- Guides a dancing figure's upright steel rod, 1.4 mm thick, in a musical automaton. The rod slides up to 5.2 mm and turns, up to 96 times a minute.
- The same bush serves two places: the top of a 10 mm spruce deck, and the underside of a 5 mm beech rail below it. Both have 4 mm holes. The deck's hole has a recess 6.5 mm wide and 0.8 mm deep; paper lies flat over it.
- A 3 mm collar on the rod moves between the two. It rises to 4.2 mm below the deck's top in dry weather.
- At its lowest working place the collar stands 3.2 mm above the rail's underside. Pressed further, it must land on the bush within 0.3 mm, with up to 5 N.
- A disc on the rod rises to 1.8 mm below the rail.
- Heated rooms; hardly any oil.
- 600 a year.

Steel runs well on brass with little oil, and C360 turns and drills cleanly, so the bush comes off the lathe in one holding. The bore is 1.5 mm, which gives the rod 0.1 mm of play.

The collar sets the length. In the rail the body must end just under 3.2 mm, so it is 3 mm long and catches the collar after 0.2 mm. In the deck the same body with its flange reaches 3.8 mm down, and leaves the collar 0.4 mm in dry weather.

The flange is 6 mm across and 0.8 mm thick. It lies flush in the deck's recess under the paper, and under the rail it keeps 1 mm from the disc. The body is 3.95 mm, to leave a film of glue in the 4 mm hole, and has a 0.3 mm lead-in. A 5 N push on the collar shears that glue at only 0.13 MPa (5 / (π × 4 × 3)).

The model, in CadQuery:

```python
"""Guide bush."""

import cadquery as cq

GLUE = 0.05
BUSH_D = 4
BUSH_L = 3
BUSH_BORE = 1.5
BUSH_FLANGE = 6
BUSH_FLANGE_T = 0.8

result = (
    cq.Workplane("XY")
    .circle((BUSH_D - GLUE) / 2)
    .extrude(-BUSH_L)
    .faces("<Z")
    .edges()
    .chamfer(0.3)
    .union(cq.Workplane("XY").circle(BUSH_FLANGE / 2).extrude(BUSH_FLANGE_T))
    .cut(
        cq.Workplane("XY", origin=(0, 0, -BUSH_L))
        .circle(BUSH_BORE / 2)
        .extrude(BUSH_L + BUSH_FLANGE_T)
    )
)
```
